- Turns a motor's rotation into the clamping stroke of a holding arm's lock.
- Runs on two 12 mm balls, caged opposite each other on a 30 mm circle. Below them lies a fixed plate with tracks of the same kind. Together they must spread 2.3 mm over 260° of cam turn.
- Thrust: 9.3 kN when locked, passed on to a thrust bearing with a 20 mm bore.
- Motor shaft: 8 mm, with a 2 mm wide key that reaches 4.9 mm from the axis; about 5.5 N m. The shaft mustn't slip out.
- A 7.9 mm pilot on the plate enters the bore by 2.5 mm when locked and by 4.8 mm when open. The motor shaft, with its key, ends 5.5 mm inside the same mouth.
- Room: a 48 mm bore. Greased and enclosed.
- 120 a year.

Each ball presses on a small spot with 4.65 kN, so the tracks must be hard. 100Cr6 is turned soft, the tracks are cut with a ball mill, and the cam is then hardened. Spigot, bore and the bearing's face keep 0.1 mm of stock and are ground after that: hardening can move them by a few hundredths, and spigot and bore have only 0.02 mm of play.

The balls roll half as far as the cam turns. Each track therefore spans 130° and rises 1.15 mm; the plate gives the other half. Two such tracks fit on one circle with 50° between their ends. Their depth runs from 0.9 to 2.05 mm.

The tracks and their ends have a radius of 6.25 mm, about 52% of the balls' diameter. With the balls' own radius of 6 mm, the balls would rub across the whole width, or ride on the edges where a track comes out tight. Each ball presses with about 3.0 GPa, and hardened bearing steel stands 4.2 GPa at rest. The plate's tracks need the same 6.25 mm at the same depth, which is asked of the plate's designer.

The body is 44 mm across and clears the bore by 2 mm all round. A 19.98 mm spigot, 4 mm long, centres the thrust bearing. The 8 mm bore fits the shaft and also runs on the plate's pilot. It has a 2 mm keyway, and an M4 set screw bears on the key to keep the shaft in. The 14 mm thickness leaves more than 4 mm of steel between that thread and the tracks.

The part in CadQuery (millimetres):

```python
"""Lock cam. Its face with the tracks looks down and lies at z = 76.2; z = 0 is the centre of the ball joint that the lock clamps."""

import cadquery as cq

LEAD_IN = 0.5
CUP_TOP = 58
CAM_BALL_D = 12
CAM_BALL_R = 15
CAM_D = 44
CAM_T = 14
CAM_RISE = 2.3
CAM_TURN = 260
RAMP_T = 8
RAMP_START = 0.9
RAMP_R = 6.25  # 52 % of the balls' diameter, so that they roll and don't rub
MOTOR_KEY = (2, 5)
THRUST = (20, 35, 10)  # 51104

CAM_BALL_Z = CUP_TOP + RAMP_T - RAMP_START + CAM_BALL_D / 2
CAM_Z = CAM_BALL_Z + CAM_BALL_D / 2 - RAMP_START


def ball_ramps():
    """The room of the two balls in the cam above them. It has half the rise and half the turn, so the balls roll from end to end."""
    path = cq.Wire.makeHelix(CAM_RISE * 360 / CAM_TURN, CAM_RISE / 2, CAM_BALL_R)
    start = cq.Plane(origin=path.positionAt(0), normal=path.tangentAt(0))
    track = cq.Workplane(start).circle(RAMP_R).sweep(path, isFrenet=True)
    ends = [cq.Workplane("XY").sphere(RAMP_R + 0.02).translate(path.positionAt(end)) for end in (0, 1)]
    deep = CAM_BALL_D / 2 - RAMP_R  # the tracks are wider than the balls, but no deeper
    return [
        part.rotate((0, 0, 0), (0, 0, 1), angle).translate((0, 0, CAM_BALL_Z + deep))
        for angle in (0, 180)
        for part in (track, *ends)
    ]


top = CAM_Z + CAM_T
hub_r = THRUST[0] / 2 - 0.01

cam = (
    cq.Workplane("XZ")
    .polyline([
        (4, CAM_Z),
        (CAM_D / 2 - LEAD_IN, CAM_Z),
        (CAM_D / 2, CAM_Z + LEAD_IN),
        (CAM_D / 2, top - LEAD_IN),
        (CAM_D / 2 - LEAD_IN, top),
        (hub_r, top),
        (hub_r, top + 4 - LEAD_IN),
        (hub_r - LEAD_IN, top + 4),
        (4, top + 4),
    ])
    .close()
    .revolve(360, (0, 0, 0), (0, 1, 0))
)

for ramp in ball_ramps():
    cam = cam.cut(ramp)

key = cq.Workplane("XY", origin=(0, 0, CAM_Z)).box(
    MOTOR_KEY[1], MOTOR_KEY[0], CAM_T + 4, centered=(False, True, False)
)
cam = cam.cut(key)

# M4 from the rim into the bore
screw_hole = cq.Workplane("YZ", origin=(1.5, 0, CAM_Z + 8.5)).circle(4 / 2).extrude(CAM_D / 2)
cam = cam.cut(screw_hole)

result = cam
```
